The beam that presses a flat glazing brush onto pastries and lifts it again.

- Middle of the top: an air cylinder's rod with an M10 x 1.25 thread, 26 mm long. It is screwed 17 mm in and held by a lock nut on the top. It pushes or pulls with 247 N.
- Top, 124 mm either side of the middle: flanges of two guide rods, each with two M5 screws 32 mm apart across the beam.
- Underside: the brush's plastic back, 45 mm wide and 337 mm long, bears along its whole length.
- Each end: a thin plate, 45 mm wide, that holds the brush's stud. Its two M5 screws are 20 mm apart, 14 mm below the top.
- The brush goes back in warm from washing, when it is up to 2.5 mm longer.
- Light weight helps, because the beam rides on a fast carriage.
- Egg and wet cloths.
- 60 a year.

All the faces are flat and square, so the bar is sawn from 45 x 25 mm flat bar in aluminium 6061-T6 and only drilled and tapped in a jig. It weighs about 1 kg.

The length is 340 mm. The end plates then stand 3 mm further apart than the cold brush is long, and a warm one still goes in.

The 25 mm height is threaded right through, M10 x 1.25, for the piston rod. It also leaves more than 8 mm below the guide flanges' M5 holes, which are threaded 14 mm deep and drilled to 16.4 mm. The underside stays closed there.

Stiffness is ample. If 247 N spreads evenly along 330 mm of brush, the moment at the middle is 247 x 330 / 8 = 10 N m. Beside the threaded hole that gives about 3 MPa, and the ends bend by less than 0.1 mm, so the bristles press evenly.

CAD program (CadQuery, mm):

```python
"""Brush bar."""

import cadquery as cq

PITCH = {3: 0.5, 4: 0.7, 5: 0.8, 6: 1.0, 8: 1.25, 10: 1.5, 16: 2.0}  # ISO metric coarse
BUSHING_Y = 124
BAR_W = 45
BAR_H = 25
BAR_L = 340
BAR_TAP = 14
PISTON_THREAD = 10
SLIDE_HOLES = 32
CHEEK_SCREW = 10
CHEEK_SCREW_DOWN = 14


def grid(xs, ys):
    return [(x, y) for x in xs for y in ys]


def pair(middle, apart):
    return middle - apart / 2, middle + apart / 2


SLIDE_SCREWS = grid(pair(0, SLIDE_HOLES), pair(0, 2 * BUSHING_Y))
CHEEK_SCREWS = grid(pair(0, 2 * CHEEK_SCREW), [-CHEEK_SCREW_DOWN])
TOP = cq.Plane.XY()
FRONT = cq.Plane((0, -BAR_L / 2, 0), (1, 0, 0), (0, -1, 0))
BACK = cq.Plane((0, BAR_L / 2, 0), (-1, 0, 0), (0, 1, 0))


def tapped(body, plane, points, d, depth, pitch=None):
    """Blind threads, drilled three pitches deeper."""
    pitch = pitch or PITCH[d]
    return (
        body.copyWorkplane(cq.Workplane(plane))
        .pushPoints(points)
        .hole(d, depth)
        .pushPoints(points)
        .hole(d - pitch, depth + 3 * pitch)
    )


bar = (
    cq.Workplane("XY", origin=(0, 0, -BAR_H))
    .box(BAR_W, BAR_L, BAR_H, centered=(True, True, False))
    .faces(">Z")
    .workplane()
    .hole(PISTON_THREAD)
)
bar = tapped(bar, TOP, SLIDE_SCREWS, 5, BAR_TAP)
for end in (FRONT, BACK):
    bar = tapped(bar, end, CHEEK_SCREWS, 5, BAR_TAP)

result = bar
```
